- Purpose: seals the bolted end cover of a transformer's oil expansion vessel.
- Vessel flange: 615 mm outside, with 16 tapped M10 holes on a 575 mm circle, two of them on the horizontal centre line.
- The vessel's shell, 500 mm outside, stands 4 mm proud of the flange face. The flat cover closes metal to metal on it, so the joint is always 4 mm high.
- The cover has the same outside diameter and 12 mm holes.
- Worst pressure 0.55 bar: 0.055 N/mm² on a 500 mm circle pushes the cover off with 10.8 kN.
- Mineral oil inside, weather outside, air from -20 to +40 °C.
- Quantity: 200 a year, so any tooling must be simple.

With the joint height fixed at 4 mm by the shell's rim, the free thickness alone sets the squeeze. A 5 mm sheet is pressed by 20% once the cover is on its stop, and pulling the bolts harder only bends the cover round the rim. Nitrile rubber stands mineral oil, and a steel-rule die cuts both edges in one stroke at little tool cost.

The ring is 520 mm inside and 544 mm outside, and lies between the rim and the bolts. Solid rubber spreads but keeps its volume: 12 mm of width at 5 mm becomes 15 mm at 4 mm, 1.5 mm more on each side. That leaves 8.5 mm to the rim and 8 mm to the cover's bolt holes. If rubber lay on the rim, the cover could not reach its stop.

A ring that ran past the bolts, from 506 to 611 mm, would be held by them, but it would keep the cover off its stop. Its 52.5 mm of width would become 65.6 mm, 13 mm more, with the rim only 3 mm away. Between dry faces so wide a ring would also take some 10 N/mm², or 57 kN a bolt, where an M10 of class 8.8 has a proof load of 34 kN. The 12 mm ring takes about 3 kN a bolt, and the pressure adds 0.7 kN. So 10 N·m a bolt, some 5 kN, is enough. The usual 50 N·m would bend the cover for good, as nothing backs it under the bolts.

A few spots of adhesive hold the ring on the flange until the cover is on. It seals inside the bolts, so their threads need no seals of their own.

The part in OpenSCAD (millimetres):

```openscad
// Conservator gasket.

$fn = 360;

GASKET_T = 5;
CONS_D = 500;
RING_W = 12;

// Squeezed, the ring spreads clear of the shell's rim and of the bolt holes.
bore = CONS_D + 20;
outside = bore + 2 * RING_W;
height = GASKET_T;

linear_extrude(height)
    difference() {
        circle(d = outside);
        circle(d = bore);
    }
```
